A floor-standing machine has a welded base frame whose two front posts stand 2260 mm apart, inner face to inner face. Design the horizontal member that joins them; one sits low and one under the table edge. Measured from its middle, cross ties 40 mm square butt against its rear face, on the upper one at 130, 520 and 920 mm to each side. Thin sheet panels are welded to its front face. Someone may lean on the middle with 600 N. The frame is coated as one after welding, both ends are closed by the posts, and mass should be kept low. 400 are needed a year.

The member sees little load, so I look for the thinnest wall that still welds to the posts and ties. Square steel tube of 40 x 40 matches the ties' height and gives flat faces for them and for the panels.

With a 1.2 mm wall the section modulus is about 2.3 cm³. Even if the ends gave no fixity and the ties no help, 600 N at the middle makes 600 x 2260 / 4 = 339 N m, or about 145 MPa. S235 yields at 235, so 1.2 is enough.

The tube is sawn square to 2260. Welding closes both ends, so one 3.3 mm hole in the middle of the underside lets the hot air out. It faces down, where it isn't seen.

CAD program (OpenSCAD, mm):

```openscad
// Front rail.

$fn = 96;

PILOT = 3.3;
TUBE = 40;
FRONT_WALL = 1.2;
POST_X = 1180;
POST_W = 100;
POST_IN = POST_X - POST_W / 2;
eps = 0.01;


module rounded_rectangle(width, height, r) {
    offset(r = r)
        square([width - 2 * r, height - 2 * r], center = true);
}


module tube(width, height, wall) {
    difference() {
        rounded_rectangle(width, height, 2 * wall);
        rounded_rectangle(width - 2 * wall, height - 2 * wall, wall);
    }
}


difference() {
    rotate([90, 0, 90])
        linear_extrude(2 * POST_IN, center = true)
            tube(TUBE, TUBE, FRONT_WALL);

    // weld vent
    translate([0, 0, -TUBE / 2 - eps])
        cylinder(d = PILOT, h = FRONT_WALL + 2 * eps);
}
```
